A vacuum pump's high-voltage rod must plug into its cathodes from outside, with no screw to undo inside. This part makes the contact. The origin is where the rod's axis crosses that of an upright M3 screw.

- **Rod:** 3 mm thick, coming from the front. Its full thickness ends 0.7 mm past the origin; a nose then tapers to 1 mm over 3 mm.
- **Guide:** a 4 mm hole in the terminal, whose inner face is 5 mm in front of the origin.
- **Seat:** the terminal's upper leg is 10 mm wide and 1.5 mm thick, its top at 18.5 mm. A cathode lies at 19 mm. The screw clamps whatever is between them.
- **Earthed tubes:** upright, 19 mm across, up to 12 mm high. One is centred 17.5 mm behind the origin, two 8 mm behind and 16.5 mm to either side. Keep 3.5 mm away.
- **Movement:** the rod slides in each bake at 350 °C, and must come out when replaced.
- **Vacuum:** 1e-11 mbar, no lubricant.
- **Need:** 1,500 a year.

The contact has to press on the rod after many bakes, yet let it slide. A sprung strip does both. I use alloy 625, which keeps its spring at 350 °C, where bronze would relax.

The strip is 0.5 mm thick, which just fills the space between terminal and cathode, and 6 mm wide. Its back has a 3.4 mm hole for the screw. Two legs straddle the terminal and run down to parallel jaws beside the rod.

The jaws stand 2.2 mm apart, so the 3 mm rod pushes each out by 0.4 mm. Taken as a straight leg 18.5 mm long, it presses with about 2.4 N and sees 1.5 x 205,000 x 0.5 x 0.4 / 18.5² = 180 MPa, well within the alloy's elastic range.

Ears at the front flare at 45° to about 4.5 mm. That is wider than the guide's 4 mm hole, so the nose can't miss them. The strip is laser cut and bent to an inside radius of 0.75 mm.

CAD program (build123d, mm):

```python
"""Contact clip."""

from math import cos, radians, sin
from build123d import *

SCREW_HOLE = 3.4
CLIP_T, CLIP_R, CLIP_W, CLIP_SPAN, CLIP_JAW, CLIP_GAP = 0.5, 0.75, 6, 12.8, 5, 2.2
EAR_AT, EAR_L, EAR_W, EAR_ANGLE = 3.5, 1.5, 5, 45  # the jaws' ears open wider than the terminal's hole
CATHODE_Z = 19.5
SHEET_T = 0.5
FRAME_Z = CATHODE_Z - SHEET_T
JAW_X = (CLIP_GAP + CLIP_T) / 2
EAR_LINE = [(JAW_X, 0), (JAW_X, EAR_AT), (JAW_X + EAR_L * sin(radians(EAR_ANGLE)), EAR_AT + EAR_L * cos(radians(EAR_ANGLE)))]
CLIP_LEG = [(JAW_X, -CLIP_JAW), (JAW_X, CLIP_JAW), (CLIP_SPAN / 2, FRAME_Z - CLIP_T / 2)]
CLIP_LINE = CLIP_LEG + [(-x, z) for x, z in reversed(CLIP_LEG)]


def barrel(d, z0, z1, mode=Mode.ADD):
    with Locations((0, 0, (z0 + z1) / 2)):
        Cylinder(d / 2, abs(z1 - z0), mode=mode)


def bore(d, z0, z1):
    barrel(d, z0, z1, Mode.SUBTRACT)


def strip(line, t, radius, width):
    """Sheet bent along a middle line in x and z, its width along y."""
    with BuildPart() as p:
        with BuildSketch(Plane.XZ):
            with BuildLine():
                FilletPolyline(line, radius=radius + t / 2)
            trace(line_width=t)
        extrude(amount=width / 2, both=True)
    return p.part


ear = Rot(X=90) * strip(EAR_LINE, CLIP_T, CLIP_R, EAR_W)
with BuildPart() as p:  # straddles the terminal; its free jaws stand closer than the rod is thick
    add(strip(CLIP_LINE, CLIP_T, CLIP_R, CLIP_W))
    with Locations(Rot(), Rot(Y=180)):
        add(ear)
    bore(SCREW_HOLE, FRAME_Z - CLIP_T, FRAME_Z)

result = p.part
```
